Design a pin that locks two plastic bricks of a toy rover together and that a child can pull out again with about 15 N. Each brick is 7.8 mm thick on an 8 mm pitch, with a 4.9 mm hole counterbored 6.2 by 0.8 mm on both faces. The head stays outside, must offer a grip for fingers, and should take the kit's cross axle, 4.78 mm across with 1.8 mm ribs. When the rover is snatched up, 20 N acts across the pin where the bricks meet. Seven go into each rover, 210,000 a year.

A pin that must snap, slide and spring many times suits acetal, moulded with its axis in the parting plane. One slide cores the pin and another forms the cross hole in the head.

The shank is 4.78 mm, so it slides freely. At the tip two prongs carry a 5.2 mm bead that clicks into the second brick's far counterbore. Each prong gives 0.15 mm, and ramps of 25 degrees in and 30 out let it pass both ways. Narrow ridges, 4.98 mm across, take up the play; they stand beside a slot or window, where the wall can give.

The window ends 7.4 mm from the collar and the prongs' slot starts at 9.2. The joint between the bricks, at 8 mm, therefore meets a full ring of 11.2 mm²: 20 N makes 1.8 MPa in shear.

The head is a spool 7.8 mm long with 7.4 mm flanges round a 6.4 mm waist, which fingers can hook behind.

The part in build123d (millimetres):

```python
"""Bush pin."""

import math
from functools import cache
from build123d import *

PITCH = 8
HALF = PITCH / 2
BEAM_W = 7.4
BEAM_T = 7.8
HOLE = 4.9
END_PLAY = 0.1
CROSS, CROSS_RIB, CROSS_GRIP = 4.84, 1.86, 4.72  # a cross hole clears its axle but for the ends of one arm, which pinch it: about 25 N to push
SHANK, PIN_BORE, PIN_NOSE = 4.78, 3.1, 4.4  # the shank's play takes up the scatter of the holes' pitch where a brick meets several pins
COLLAR, COLLAR_T = 5.9, 0.75
BEAD, BEAD_W, BEAD_Z, BEAD_LAND, RAMP_IN, RAMP_OUT = 5.2, 3, 7.35, 0.05, 25, 30  # each prong gives 0.15; a pin goes in and comes out with about 15 N
RIDGE, RIDGE_W, RIDGE_LEAD, RIDGE_Z, MID_RIDGE_ZS = 4.98, 1, 0.3, 5.2, (3.6, 5)  # of a friction pin
SLOT_W, SLOT_ROOT, MID_WINDOW_END = 1.2, 1.2, 7.4
BUSH_WAIST, BUSH_FLANGE, BUSH_SLOT = 6.4, 1.2, 4.2
DRAFT = 0.6
FROM_BELOW = (Align.CENTER, Align.CENTER, Align.MIN)


def lean(height, angle=DRAFT):
    """How far a drafted wall leans over that height."""
    return height * math.tan(math.radians(angle))


def turned(points):
    """The solid that an outline of (radius, z) sweeps about z."""
    with BuildPart() as part:
        with BuildSketch(Plane.XZ):
            with BuildLine():
                Polyline(*points, close=True)
            make_face()
        revolve(axis=Axis.Z)
    return part.part


@cache
def cross(low, high, across=CROSS, rib=CROSS_RIB):
    """A cross hole from z = low to high; its arm along x is the one that grips."""
    with BuildPart() as part:
        with BuildSketch(Plane.XY.offset(low)):
            Rectangle(2 * across, rib)
            Circle(CROSS_GRIP / 2, mode=Mode.INTERSECT)
            Rectangle(rib, 2 * across)
            Circle(across / 2, mode=Mode.INTERSECT)
        extrude(amount=high - low)
    return part.part


@cache
def pin_stem(holes=1, friction=True, bore=PIN_BORE):
    """A hollow pin from its collar at z = 0 through so many holes. Its two prongs carry a low bead, ramped both ways, that clicks into
    the far counterbore. A friction pin has a narrow ridge on either side in each hole, which the slot or a window lets give."""
    r, last, tip = SHANK / 2, (holes - 1) * PITCH, holes * PITCH - END_PLAY
    crest = last + BEAD_Z
    ramp = lambda foot, angle: (BEAD / 2 - foot) / math.tan(math.radians(angle))
    slots, ridges = [(last + SLOT_ROOT, tip + SLOT_W)], [(last + RIDGE_Z, crest - RIDGE_LEAD / 2)]
    if holes > 1:
        slots, ridges = slots + [(SLOT_ROOT, MID_WINDOW_END)], ridges + [MID_RIDGE_ZS]
    with BuildPart() as part:
        if friction:
            sunk = SHANK - RIDGE / 2
            add([turned([(sunk, low - 2 * RIDGE_LEAD), (RIDGE / 2, low), (RIDGE / 2, high), (sunk, high + 2 * RIDGE_LEAD)]) for low, high in ridges])
            Box(PITCH, RIDGE_W, tip, align=FROM_BELOW, mode=Mode.INTERSECT)
        add(turned([(bore / 2 - (holes - 1) * lean(tip), 0), (COLLAR / 2, 0), (COLLAR / 2, COLLAR_T), (r, COLLAR_T), (r, crest - ramp(r, RAMP_OUT)), (BEAD / 2, crest),
                    (BEAD / 2, crest + BEAD_LAND), (HOLE / 2, crest + BEAD_LAND + ramp(HOLE / 2, RAMP_IN)), (PIN_NOSE / 2, tip), (bore / 2, tip)]))
        with BuildSketch(Plane.XY.offset(COLLAR_T)):  # the bead stands only where the prongs can give
            Circle(HALF)
            Circle(r, mode=Mode.SUBTRACT)
            Rectangle(2 * PITCH, BEAD_W, mode=Mode.SUBTRACT)
        extrude(amount=tip, mode=Mode.SUBTRACT)
        with BuildSketch(Plane.XZ):
            for root, end in slots:
                with Locations((0, (root + end) / 2)):
                    SlotOverall(end - root, SLOT_W, rotation=90)
        extrude(amount=HALF, both=True, mode=Mode.SUBTRACT)
    return part.part


def make_bush():
    r, w, half = BEAM_W / 2, BUSH_WAIST / 2, BEAM_T / 2
    with BuildPart() as part:
        add(turned([(0, -half), (r, -half), (r, BUSH_FLANGE - half), (w, BUSH_FLANGE - half + 0.3), (w, half - BUSH_FLANGE - 0.3), (r, half - BUSH_FLANGE), (r, half), (0, half)]))
        add(cross(-PITCH, PITCH), mode=Mode.SUBTRACT)
        Box(SLOT_W, PITCH, BUSH_SLOT, mode=Mode.SUBTRACT)
    return part.part


with BuildPart() as part:
    add(pin_stem(2))
    with Locations((0, 0, -HALF)):
        add(make_bush())
    with Locations((0, 0, -COLLAR_T)):
        Cylinder(COLLAR / 2, COLLAR_T, align=FROM_BELOW)

result = part.part
```
